Please design the long bed section of our incline conveyor. A 902 mm belt slides over its top with up to 52 kg of parcels on each metre, and comes back underneath, inside the section.

Datum: top face, on the centre line, at the lower end. The section is 3,048 long and 940 wide, to line up with its neighbours.
- Side walls bolt on outside with M10, on a 305 grid, 28 and 70 below the top; at 914, 1,524 and 2,134 there is only the lower bolt. Joint plates use the same heights, 56 and 105 from each end.
- Two return rollers, 50 in diameter and 928.5 between their end faces, lie 58 below the top, 800 from each end. Each end must shift 12 for tracking.
- Supports bolt on from below, 443 either side of centre and 76 from each end; a brace does so at 2,210 and 2,286.
- Signal cables run along underneath.
- Four cross channels of 3 mm sheet, 900 long, 60 wide and 20 deep, are welded under the deck, at 381, 1,143, 1,905 and 2,667.

It spans 3.2 m between supports, in a dry warehouse. We need 600 a year.

The bed must be a sliding surface, a beam and a housing for the return run. One folded pan does all three, once the four channels are welded under its deck: 3 mm S235, laser-cut, with the bottom flanges folded first and then the sides.

The deck can't do without those channels. It is 934 wide between the sides, and by itself would sag about 10 under the parcels; where a channel lies, it sags about 1.

The sides are 89 deep. A roller reaches 58 + 25 = 83 down, so it clears the inside of the flange by 3. The flanges turn in by 45; they take the support bolts and put metal where the beam needs it, far from the deck.

The wall bolts pass through 11 mm square holes. These hold the necks of carriage bolts, so the nuts are tightened from outside, and only a 5 mm dome stands inside, 11 from the belt's edge.

Each roller end has a slot 9 wide with 12 of travel. Small holes along both flanges, under 200 apart, take cable ties.

CAD program (CadQuery, mm):

```python
"""Bed 10 ft."""

import math
import cadquery as cq

CLEAR = {4: 4.5, 5: 5.5, 6: 6.6, 8: 9, 10: 11, 12: 13.5, 16: 17.5}
BED_10_L = 3048
BED_X, BED_D, BED_T, BED_LIP = 470, 89, 3, 45  # half width, depth, sheet, bottom flange
ROWS = (-28, -70)  # bolt rows in the bed's side
SPLICE_BOLTS = (56, 105)  # from a bed's end
SEAT_X, SEAT_Y = 443, 76  # a support's bolts in a bottom flange
CABLE_TIE_X, CABLE_TIE_END, CABLE_TIE_PITCH = 431, 152, 200  # holes in the bottom flanges, no further apart than this
BED_10_BOLTS, BED_10_LOW_BOLTS = (305, 610, 1219), (914, BED_10_L / 2)  # pairs, and single ones in the lower row, each from both ends
BED_10_ROLLER = 800
ROLLER_Z = -58
TRACKING = 12  # travel of a roller's end in its slot
BED_10_BRACE = BED_10_L - BED_10_ROLLER
BRACKET_BOLTS = (-38, 38)


def from_ends(length, distances):
    return sorted({y for d in distances for y in (d, length - d)})


def evenly(first, last, gaps):
    return [first + (last - first) * k / gaps for k in range(gaps + 1)]


def pairs(places):
    return [(y, z) for y in places for z in ROWS]


def cable_ties(length):
    return evenly(CABLE_TIE_END, length - CABLE_TIE_END, math.ceil((length - 2 * CABLE_TIE_END) / CABLE_TIE_PITCH))


BED_10_WALL_BOLTS = [*pairs(from_ends(BED_10_L, BED_10_BOLTS)), *[(y, ROWS[1]) for y in from_ends(BED_10_L, BED_10_LOW_BOLTS)]]


def with_splices(length, bolts):
    return [*bolts, *pairs(from_ends(length, SPLICE_BOLTS))]


seats = [*from_ends(BED_10_L, [SEAT_Y]), *[BED_10_BRACE + y for y in BRACKET_BOLTS]]

# A folded slider pan with bottom flanges
inside = (
    cq.Workplane("XY", origin=(0, 0, BED_T - BED_D))
    .box(2 * (BED_X - BED_T), BED_10_L, BED_D - 2 * BED_T, centered=(True, False, False))
    .edges("|Y")
    .fillet(BED_T)
)
opening = cq.Workplane("XY", origin=(0, 0, -BED_D)).box(
    2 * (BED_X - BED_LIP), BED_10_L, BED_T, centered=(True, False, False)
)
pan = (
    cq.Workplane("XY", origin=(0, 0, -BED_D))
    .box(2 * BED_X, BED_10_L, BED_D, centered=(True, False, False))
    .edges("|Y")
    .fillet(2 * BED_T)
    .cut(inside)
    .cut(opening)
)

# For the necks of carriage bolts
square_hole = cq.Sketch().rect(CLEAR[10], CLEAR[10]).vertices().fillet(1)
bolt_holes = (
    cq.Workplane("YZ", origin=(-BED_X, 0, 0))
    .pushPoints(with_splices(BED_10_L, BED_10_WALL_BOLTS))
    .placeSketch(square_hole)
    .extrude(2 * BED_X)
)

roller_slots = (
    cq.Workplane("YZ", origin=(-BED_X, 0, 0))
    .pushPoints([(y, ROLLER_Z) for y in from_ends(BED_10_L, [BED_10_ROLLER])])
    .slot2D(TRACKING + CLEAR[8], CLEAR[8])
    .extrude(2 * BED_X)
)

seat_holes = (
    cq.Workplane("XY", origin=(0, 0, -BED_D))
    .pushPoints([(x, y) for x in (-SEAT_X, SEAT_X) for y in seats])
    .circle(CLEAR[10] / 2)
    .extrude(BED_T)
)

tie_holes = (
    cq.Workplane("XY", origin=(0, 0, -BED_D))
    .pushPoints([(x, y) for x in (-CABLE_TIE_X, CABLE_TIE_X) for y in cable_ties(BED_10_L)])
    .circle(CLEAR[5] / 2)
    .extrude(BED_T)
)

result = pan.cut(bolt_holes).cut(roller_slots).cut(seat_holes).cut(tie_holes)
```
